In a motor's holding brake, this part turns with the shaft until springs clamp it. It must hold 7 N m.

All sizes are from the shaft axis. The part slides on a steel hub with 22 teeth of module 1.25, 20°, thinned by 0.1 mm, 30 mm over the tips and 24.4 mm at the roots. On one side lies a fixed steel plate with a 44 mm bore, on the other a moving steel plate with a 32 mm bore. Both are 81 mm outside. Six springs press with 500 N in all. Six posts, 7 mm thick, stand round the part on a 73 mm circle.

With the brake lifted, the two plates are 3.00 mm apart and the part must run free at 4,500 rpm. The magnet can lift the moving plate by 0.26 mm at most, wear included. It works dry, near 100 °C. We need 3,000 a year.

The part is all lining: a phenolic friction compound, hot-pressed with its teeth in a shut mould. A steel carrier with bonded linings would hardly fit in 3 mm.

Thickness decides the brake. At 2.85 mm it leaves 0.15 mm of free gap when new and 0.11 mm for wear before the magnet fails to lift. Pressing cannot hold that, so one face is turned to thickness.

The outside is 65 mm. The posts leave a 66 mm circle, so they keep the loose disc within 0.5 mm of centre toward a post, and 0.58 mm between two, until it meets the hub. The faces rub at mean radii of about 27 and 25 mm. At a friction of 0.3 they hold 500 × 0.3 × 52 mm = 7.8 N m.

The inner teeth clear the hub's tips by 0.3 mm and its flanks by 0.16 mm in all, so the disc slides freely. At full torque the flanks press with about 4 MPa, which the compound bears.

The model, in CadQuery:

```python
"""Friction disc."""

import math
import cadquery as cq

DISC_D = 65
DISC_T = 2.85
HUB_MODULE = 1.25
HUB_TEETH = 22


def polar(r, angle):
    return r * math.cos(math.radians(angle)), r * math.sin(math.radians(angle))


def gear_outline(module, teeth, thinner, root_d, tip_d):
    """Involute teeth of 20 degrees, with a gap on +x."""
    angle, base = math.radians(20), module * teeth / 2 * math.cos(math.radians(20))
    involute = lambda a: math.tan(a) - a
    half_tooth = lambda r: math.degrees((math.pi / 2 - thinner / module) / teeth + involute(angle) - involute(math.acos(min(base / r, 1))))
    foot = max(base, root_d / 2 + 0.2)
    radii = [foot + (tip_d / 2 - foot) * k / 3 for k in range(4)]
    outline = cq.Workplane("XY").moveTo(*polar(foot, 180 / teeth - half_tooth(foot)))
    for k in range(teeth):
        middle = (k + 0.5) * 360 / teeth
        rise, fall = ([polar(r, middle + way * half_tooth(r)) for r in radii] for way in (-1, 1))
        after = middle + 360 / teeth - half_tooth(foot)
        outline = (
            outline.spline(rise[1:], includeCurrent=True)
            .lineTo(*fall[-1])
            .spline(fall[-2::-1], includeCurrent=True)
            .lineTo(*polar(root_d / 2, middle + half_tooth(foot) + 0.6))
            .lineTo(*polar(root_d / 2, after - 0.6))
            .lineTo(*polar(foot, after))
        )
    return outline.close()


HUB_TIP_D = HUB_MODULE * (HUB_TEETH + 2)

hub = gear_outline(HUB_MODULE, HUB_TEETH, -0.06, HUB_TIP_D - 3.6 * HUB_MODULE, HUB_TIP_D + 0.6).extrude(DISC_T)
disc = cq.Workplane("XY").circle(DISC_D / 2).extrude(DISC_T).cut(hub)

result = disc
```
